A robot thumb's middle bone takes the servo's push and passes the motion on. Datum: its lower joint axis, x toward the belly, z toward the tip.

- Lower joint: 2.47 mm pin, held in this link; the neighbouring plates leave 10.3 mm between their bush flanges.
- Upper joint at z 23: the same pin; the end link between is 6.3 mm over its bushes.
- Servo rod end, 3.8 mm wide, on a 2.02 mm dowel at (-13.3, -0.5). It pushes up to 150 N, nearly along +z with the thumb open and up to 35° from it toward the back with the thumb bent.
- Two couplers outside the link, on a 2.47 mm pin at (-6.2, -2.5), pulling with up to about 320 N together, when the grip bears on the thumb's first bone.
- A spring's leg leans on a 2.02 mm dowel at (0.2, 16.5).
- A 2 mm cross pin in the plates sweeps past at 6 mm radius, from 55° to 100° above +x, and carries a short coupler up to the end link.

Indoors, 500 a year.

Five cross pins in one small piece have to stay parallel, so I want every hole drilled and reamed from one side in one setting. That suits a link milled on its side from 7075-T6; at 500 a year no forming tool would pay.

The link is 10.2 mm wide to fit between the plates with 0.1 mm of play. A 6.4 mm gap takes the end link, the rod end and the short coupler, and leaves cheeks of 1.9 mm. Less the 0.3 mm lead-in, 1.6 mm of each bears on its pins: they see 150 / (2 × 1.6 × 2) = 23 MPa on the dowel and 320 / (2 × 1.6 × 2.44) = 41 MPa on the couplers' pin, little for 7075-T6.

The cheeks are tied by one bridge at the back, behind x -7.5 and from z 4 to 12, out of the coupler's way. A hollow of 2.1 mm radius in the belly side lets the plates' cross pin pass with about 0.6 mm to spare.

Press holes are 2.44 mm for the joint pins and 2 mm for the dowels.

CAD program (CadQuery, mm):

```python
"""Thumb middle link."""

import math
import cadquery as cq


def polar(radius, degrees):
    angle = math.radians(degrees)
    return complex(radius * math.cos(angle), radius * math.sin(angle))


DOWEL = 2
LEAD_IN = 0.3
PIN_SEAT = 2.44
BOSS_R = 2.8
EYE_R = 2.1
GAP = 6.4
MIDDLE_L = 23
MIDDLE_HORN = -6.2 - 2.5j
THUMB_CRANK = polar(13.3, 182)
END_SPRING_PIN = 0.2 + 16.5j
THUMB_W = 10.2


def xy(point):
    return (point.real, point.imag)


def heading(point):
    return math.degrees(math.atan2(point.imag, point.real))


def lever(*eyes):
    """The outline of a belt laid anticlockwise round eyes (centre, radius); a negative radius is a hollow."""
    normals = [
        heading(b - a) - math.degrees(math.acos((r - s) / abs(b - a)))
        for (a, r), (b, s) in zip(eyes, eyes[1:] + eyes[:1])
    ]
    arcs = []
    for k, (centre, radius) in enumerate(eyes):
        wrap = (normals[k] - normals[k - 1]) % math.copysign(360, radius)
        arcs.append(tuple(centre + polar(radius, normals[k - 1] + wrap * f) for f in (0, 0.5, 1)))
    belt = cq.Workplane("XZ").moveTo(*xy(arcs[-1][2]))
    for start, middle, end in arcs:
        belt = belt.lineTo(*xy(start)).threePointArc(xy(middle), xy(end))
    return belt.close()


# the hollow clears the short coupler's pin
back = [(-9 + 13j, 1.5), (THUMB_CRANK, EYE_R), (MIDDLE_HORN, 2.6)]
link = lever(
    (0j, BOSS_R), (-0.6 + 5.9j, -2.1), (END_SPRING_PIN, EYE_R), (MIDDLE_L * 1j, BOSS_R), *back
).extrude(THUMB_W / 2, both=True)

# the gap between the cheeks, leaving a web at the back
gap = (
    cq.Workplane("XZ")
    .polyline([(-20, -30), (20, -30), (20, 30), (-20, 30), (-20, 12), (-7.5, 12), (-7.5, 4), (-20, 4)])
    .close()
    .extrude(GAP / 2, both=True)
)
link = link.cut(gap)

# pin holes right through the link, with a lead-in on both faces
pin_seats = (
    cq.Workplane("XZ")
    .pushPoints([xy(0j), xy(MIDDLE_HORN), xy(MIDDLE_L * 1j)])
    .circle(PIN_SEAT / 2)
    .extrude(THUMB_W, both=True)
)
dowel_holes = (
    cq.Workplane("XZ")
    .pushPoints([xy(THUMB_CRANK), xy(END_SPRING_PIN)])
    .circle(DOWEL / 2)
    .extrude(THUMB_W, both=True)
)
link = (
    link.cut(pin_seats)
    .cut(dowel_holes)
    .faces("<Y or >Y")
    .edges("%CIRCLE")
    .filter(lambda e: e.radius() < 1.4)  # only the rims of the holes
    .chamfer(LEAD_IN)
)

result = link
```
